When a mobile robot crosses a sill, the tail of its slide-in battery must not jump. The battery is 340 mm wide and 135 mm high with 12 mm corner radii, weighs 45 kg, and is screwed down at its front only. It rests on two runners whose upturned sides are 32 mm high, with outer faces 173.5 mm either side of the middle. Design what holds the tail down and ties the runners together, while still letting the battery slide out lengthwise. A jolt of 1 g lifts the tail with about 220 N. One robot needs one, so 100 are made a year.

A plain bridge over the battery does both jobs and leaves the way out free. It is a 40 mm wide strip of 3 mm S235, laser-cut and folded to a U.

The legs' inner faces are 347 mm apart, so they fit over the runners' sides. They end 5 mm above the ledge and overlap each side by 27 mm, which gives room for a weld. The bridge's underside is 136.5 mm over the ledge, 1.5 mm above the battery: enough to slide, too little to jump.

The battery's top is stiff and flat, so when it lifts it bears near the legs and not in the middle of the strip. Its flat part ends about 15 mm from each leg. 110 N x 15 mm on 40 x 3² / 6 = 60 mm³ makes only 28 MPa.

CAD program (build123d, mm):

```python
"""Battery strap."""

from functools import cache
from build123d import *

BATTERY = (700, 340, 135)
BATTERY_PLAY = 1.5
BATTERY_BAY_Y = BATTERY[1] / 2 + BATTERY_PLAY
RUNNER_T = 2
STRAP_T = 3


def folded(points, t, r):
    """Section of bent sheet: the points run along one face, the metal lies to their left, r is the inside radius."""
    face = [Vector(p) for p in points]
    ways = [(b - a).normalized() for a, b in zip(face, face[1:])]
    left = [Vector(-w.Y, w.X) for w in ways]
    mitres = [left[0], *((a + b) / (1 + a.dot(b)) for a, b in zip(left, left[1:])), left[-1]]
    back = [p + m * t for p, m in zip(face, mitres)]
    outer = [a.cross(b).Z > 0 for a, b in zip(ways, ways[1:])]
    with BuildSketch() as section:
        with BuildLine():
            FilletPolyline(*face, radius=[r + t * o for o in outer])
            FilletPolyline(*back, radius=[r + t * (not o) for o in outer])
            Line(face[0], back[0])
            Line(face[-1], back[-1])
        make_face()
    return section.sketch


@cache
def make_battery_strap():
    """Bridges the runners, and keeps the battery's tail down; z = 0 is their ledge."""
    y, top = BATTERY_BAY_Y + RUNNER_T, BATTERY[2] + BATTERY_PLAY
    with BuildPart() as strap:
        extrude(Plane.YZ * folded([(-y, 5), (-y, top), (y, top), (y, 5)], STRAP_T, 3), 20, both=True)
    return strap.part


result = make_battery_strap()
```
